Inside each 4 mm side plate of a tracked mower, a level shelf carries the foot of a bracket that holds one end of a lift actuator's pin. Measured back from the centre of the first of two slots in the plate, each 20.4 x 4.4 mm and 199 mm apart, the bracket's foot runs from 141.5 to 196 mm; it is 4 mm thick, and its far face is 24 mm from the plate. The actuator puts up to 750 N on the bracket, along the plate and 39 mm above the shelf, while a 40 x 20 mm post meets the shelf from below, centred 71 mm back, and lift cranks swing past 35 mm from the plate. Two a mower, one for each side, make 1,200 a year, outdoors.

The bracket needs a foothold 24 mm out from the plate, and the cranks pass at 35 mm. A width of 30 mm leaves 6 mm beyond the bracket for its weld and 5 mm to the cranks.

I laser cut the shelf from 4 mm S235, weld it and powder coat it with the frame. Two tabs, 20 mm long and 4 mm deep, enter the slots with 0.4 mm of play and end flush with the plate's outer face. They place the shelf without a measuring jig. The edge between them lies against the plate for welding, so the tabs don't carry the actuator's load alone.

At 232 mm long, it runs 15 mm past the first tab's centre and 21 mm past the bracket's foot, and it covers the post. The free corners have 8 mm radii. The piece is flat, so turned over it serves the other side, and one drawing covers both.

CAD program (FreeCAD, mm):

```python
"""Ledge. x runs back, and its zero lies 247 mm behind the first slot's centre; y runs inward from the plate's inner face."""

import FreeCAD as App
import Part
from FreeCAD import Vector

PLATE = 4
TAB = 20
LEDGE_X = (-262, -30)
LEDGE_W = 30
LEDGE_TABS = (-247, -48)

ledge = Part.makeBox(LEDGE_X[1] - LEDGE_X[0], LEDGE_W, PLATE, Vector(LEDGE_X[0], 0, 0))
corners = [
    e for e in ledge.Edges
    if e.BoundBox.ZLength > PLATE / 2 and e.CenterOfMass.y > LEDGE_W - 0.01
    and e.BoundBox.XLength < 0.01
]
ledge = ledge.makeFillet(8, corners)

tabs = [
    Part.makeBox(TAB, PLATE, PLATE, Vector(x - TAB / 2, -PLATE, 0))
    for x in LEDGE_TABS
]

result = ledge.multiFuse(tabs).removeSplitter()
Part.show(result)
```
